Design a loose shelf for a cabinet bay 472 mm wide; we need 600 a year. Depths count from the case front: the shut door reaches back to 19 and the back panel starts at 384.

Four bought angle supports carry it, at depths 63 and 343. Each has an 8 mm pin pushed loosely into the bay wall, an upright 1.5 mm thick against the wall, and a ledge that reaches 15 mm into the bay. Nothing but the shelf keeps the pins from working out.

The load is 15 kg of office files, 290 mm deep, spread over the shelf for years. Sag must stay under 2 mm. The owner lifts the shelf out by hand past an open door, which leaves 445 mm of the bay's width free.

Years of steady load make sag the deciding point. I choose 15 mm MDF, 343.5 mm deep. Taking the full 472 mm as the span and 3,000 MPa as the stiffness, 150 N gives 0.7 mm, and the shelf's own weight makes it 0.8. Under years of load in a dry room, creep adds about 2.25 times that in MDF (Eurocode 5), so it ends at 2.6. Even counted between the ledges, 442 mm apart, it comes to 2.0, with nothing in hand. The shelf as drawn thus misses the limit by up to 0.6 mm; before it is made, it must become 18 mm thick, which starts at 0.5 and ends at 1.5. A 12 mm board would start at 1.5.

The length is 467 mm, so there is 2.5 mm at each end. The support's upright takes 1.5 of that. Even with the shelf pushed fully to one side, a support can back out by only 2 mm of its 8 mm pin.

To leave the bay, the shelf is tilted by 20 degrees. It then needs 467 cos 20° + 15 sin 20° = 444 mm, which just passes. At 18 mm thick it must be tilted by 22 degrees, and needs 440 mm. It is a plain rectangle, routed and painted all over, so either face can go up.

The model, in CadQuery:

```python
"""Shelf: x from its middle, y from its front edge, which lies 38 behind the case front, z from its underside."""

import cadquery as cq

WIDTH = 1000
BOARD = 18
VENEER_T = 1
BACK_Y = 384
SHELF_T = 15
SHELF_Y = 38
SHELF_GAP = 2.5
CASE_W = WIDTH - 2 * VENEER_T
CLEAR_W = CASE_W - 2 * BOARD
BAY = (CLEAR_W - BOARD) / 2
SHELF_SIZE = (BAY - 2 * SHELF_GAP, BACK_Y - SHELF_GAP - SHELF_Y)
FROM_FRONT = (True, False, False)

shelf = cq.Workplane("XY").box(*SHELF_SIZE, SHELF_T, centered=FROM_FRONT)

result = shelf
```
